Body of a double-acting air cylinder. Lengths run from its rear face, heights from the bore's axis.

- Piston: 7.5 mm long, rear face moving from 5 to 20 mm. Guide band 19.94 mm, seal 20.6 mm before entry and 3.9 to 6.4 mm from that face, for a 20 mm bore. Its 18.4 mm buffer lands at 3 mm.
- Cap: 20.65 mm from 29.5 mm, flange 21.95 mm from 33.4 to 34.1 mm. Its O-ring (21.2 mm free, at 30.7 to 32.2 mm) needs a 20.7 mm seat. A 0.5 mm washer and a DIN 472 22 × 1 circlip follow. Behind the cap, a second 18.4 mm buffer lies from 27.5 to 29.5 mm.
- Two M5 cap screws along the bore, 20 mm apart, 15 mm up, heads sunk in front.
- Two M5 fittings with sealing rings on top.
- A press-in plug, 5.03 × 2.5 mm, its inner 0.5 mm turned down to 4.6 mm, can close one drilling.
- 10 bar in either chamber; 1.1 kN peak on the circlip.
- Room: 38 long, 36 wide, 38 high.
- 8,000 a year.

A solid 6063-T6 profile gives the finished outside straight from the die, so only the ends, the bore and the holes are machined before anodising. The bore is blind, with a 3 mm rear wall.

The rear port sits at 7 mm, where the retracted piston would cover it. A 2.5 mm drilling from the rear face therefore links it to a crescent relief at 3.5 to 4.6 mm, beside the buffer, and the plug closes the mouth. The front port, at 30 mm, feeds a 2 mm hole at 29 mm, inboard of the O-ring.

The bore opens from 20 to 20.7 to 22 mm, with a 20° cone at each step, so that each seal passes the holes and groove untouched and is squeezed only by its own cone.

Under the circlip groove the wall is 1.6 mm, outside the pressure. There 1.1 kN on 35 mm² of groove face is 31 MPa.

The model, in OpenSCAD:

```openscad
// Housing.

$fn = 96;
eps = 0.01;

BORE_D = 20;  // H8
STROKE = 15;
WIDTH = 32;
LENGTH = 37.5;
SIDE_H = 31.5;  // height of the flat sides
BELLY_R = 50;  // convex underside
CORNER_R = 0.3;
EDGE_BREAK = 0.15;
MOUTH_BREAK = 0.1;
TOP_Y = 21;  // port face above the bore's axis
HEIGHT = SIDE_H + BELLY_R - sqrt(pow(BELLY_R, 2) - pow(WIDTH / 2, 2));
AXIS_H = HEIGHT - TOP_Y;
MOUNT_D = 5.5;
MOUNT_PITCH = 20;
MOUNT_Y = TOP_Y - 6;
MOUNTS = [for (side = [-1, 1]) [side * MOUNT_PITCH / 2, MOUNT_Y]];
COUNTERBORE_D = 9;  // in the front face
COUNTERBORE_DEPTH = 5.5;
PORT_D = 5;
PORT_PITCH = 0.8;
PORT_DRILL_D = PORT_D - PORT_PITCH;
PORT_MOUTH_D = 5.2;
REAR_PORT_Z = 7;
FRONT_PORT_Z = LENGTH - 7.5;
PORT_THREAD_DEPTH = 6;
PORT_DRILL_DEPTH = 8;  // 2 deeper than a fitting's stud, to a flat floor
DRILL_POINT = 140;
FRONT_PASSAGE_D = 2;  // front port to the ring of air round the front buffer
FRONT_PASSAGE_Z = FRONT_PORT_Z - 1;
PLUG_D = 5;
PLUG_Y = TOP_Y - 8.1;
PLUG_SEAT_DEPTH = 2.6;
PLUG_REAM_DEPTH = 2.1;  // H7
PLUG_DRILL_D = 4.8;
REAR_PASSAGE_D = 2.5;  // rear port to the relief
REAR_PASSAGE_DEPTH = 8;
RELIEF_D = 16;  // crescent beside the rear buffer, which band and seal never reach
RELIEF_Z = 3.5;
RELIEF_W = 1.1;
CIRCLIP_T = 1;
CIRCLIP_GROOVE_D = 23;
CIRCLIP_GROOVE_W = 1.1;
FLOOR_Z = 3;  // rear wall
BUFFER_T = 2;
PISTON_L = 7.5;
CAP_L = 4.6;
RETAINER_T = 0.5;
CAP_END_PLAY = 0.1;  // lets the circlip snap in; pressure takes it up, which adds it to the stroke
PISTON_Z = FLOOR_Z + BUFFER_T;  // the piston's rear face, rod in
CAP_Z = PISTON_Z + PISTON_L + STROKE + BUFFER_T;
RETAINER_Z = CAP_Z + CAP_L;
CIRCLIP_Z = RETAINER_Z + RETAINER_T + CAP_END_PLAY;
CIRCLIP_GROOVE_Z = CIRCLIP_Z + CIRCLIP_T - CIRCLIP_GROOVE_W;
SEAT_D = 20.7;  // H8, for the cap and its O-ring; the piston seal is 20.6 on its piston
MOUTH_D = 22;  // H8, for the cap's flange and the circlip; the O-ring is 21.2 on its cap
FLANGE_T = 0.7;
SHOULDER_Z = RETAINER_Z - FLANGE_T;
CONE_ANGLE = 20;
CONE_SLOPE = tan(CONE_ANGLE);
BORE_END_Z = 27;  // where the piston's cone begins
SEAT_Z = BORE_END_Z + (SEAT_D - BORE_D) / 2 / CONE_SLOPE;
SEAT_CONE_L = 1.1;  // opens to 21.5
CHAMFER = 0.3;  // lead-in of fitted pieces

bore = BORE_D / 2;
seat = SEAT_D / 2;
mouth = MOUTH_D / 2;
groove = CIRCLIP_GROOVE_D / 2;
groove_end = CIRCLIP_GROOVE_Z + CIRCLIP_GROOVE_W;

// Height of a drill's cone.
function drill_point(d) = d / 2 / tan(DRILL_POINT / 2);

// The extruded profile: flat top, flat sides, convex underside.
module housing_section() {
    offset(r = CORNER_R) offset(delta = -CORNER_R)
        intersection() {
            translate([-WIDTH / 2, -AXIS_H]) square([WIDTH, HEIGHT]);
            translate([0, BELLY_R - AXIS_H]) circle(BELLY_R, $fn = 360);
        }
}

// The profile's full length, with both ends' edges broken.
module body() {
    hull() {
        translate([0, 0, EDGE_BREAK])
            linear_extrude(LENGTH - 2 * EDGE_BREAK) housing_section();
        linear_extrude(LENGTH) offset(delta = -EDGE_BREAK) housing_section();
    }
}

// Hole down from the origin, its mouth opened at 45 degrees to mouth_d.
module hole(d, depth, mouth_d = 0, point = 0) {
    r = d / 2;
    sink = max(0, mouth_d / 2 - r);
    rotate_extrude()
        polygon([[0, -depth - point], [r, -depth], [r, -sink], [r + sink + eps, eps], [0, eps]]);
}

// Blind bore, cap seat and mouth with the circlip groove
module stepped_bore() {
    rotate_extrude()
        polygon([
            [0, FLOOR_Z], [bore, FLOOR_Z], [bore, BORE_END_Z],
            [seat, SEAT_Z], [seat, SHOULDER_Z - SEAT_CONE_L],
            [seat + SEAT_CONE_L * CONE_SLOPE, SHOULDER_Z], [mouth, SHOULDER_Z],
            [mouth, CIRCLIP_GROOVE_Z], [groove, CIRCLIP_GROOVE_Z],
            [groove, groove_end], [mouth, groove_end],
            [mouth, LENGTH - CHAMFER], [mouth + CHAMFER + eps, LENGTH + eps],
            [0, LENGTH + eps]
        ]);
}

difference() {
    body();

    stepped_bore();

    // Mounting holes
    for (p = MOUNTS) translate(p) {
        translate([0, 0, LENGTH])
            hole(COUNTERBORE_D, COUNTERBORE_DEPTH, COUNTERBORE_D + 2 * EDGE_BREAK);
        rotate([180, 0, 0])
            hole(MOUNT_D, LENGTH - COUNTERBORE_DEPTH + eps, MOUNT_D + 2 * MOUTH_BREAK);
    }

    // Plug seat, rear passage and the relief that opens it to the bore
    translate([0, PLUG_Y, 0]) rotate([180, 0, 0]) {
        hole(PLUG_D, PLUG_REAM_DEPTH, PLUG_D + 2 * MOUTH_BREAK);
        hole(PLUG_DRILL_D, PLUG_SEAT_DEPTH);
        hole(REAR_PASSAGE_D, REAR_PASSAGE_DEPTH, point = drill_point(REAR_PASSAGE_D));
    }
    translate([0, PLUG_Y - RELIEF_D / 2, RELIEF_Z])
        cylinder(d = RELIEF_D, h = RELIEF_W);

    // Ports, and the front passage
    for (z = [REAR_PORT_Z, FRONT_PORT_Z])
        translate([0, TOP_Y, z]) rotate([-90, 0, 0]) {
            hole(PORT_D, PORT_THREAD_DEPTH, PORT_MOUTH_D);
            hole(PORT_DRILL_D, PORT_DRILL_DEPTH);
        }
    translate([0, TOP_Y, FRONT_PASSAGE_Z]) rotate([-90, 0, 0])
        hole(FRONT_PASSAGE_D, TOP_Y - bore);
}
```
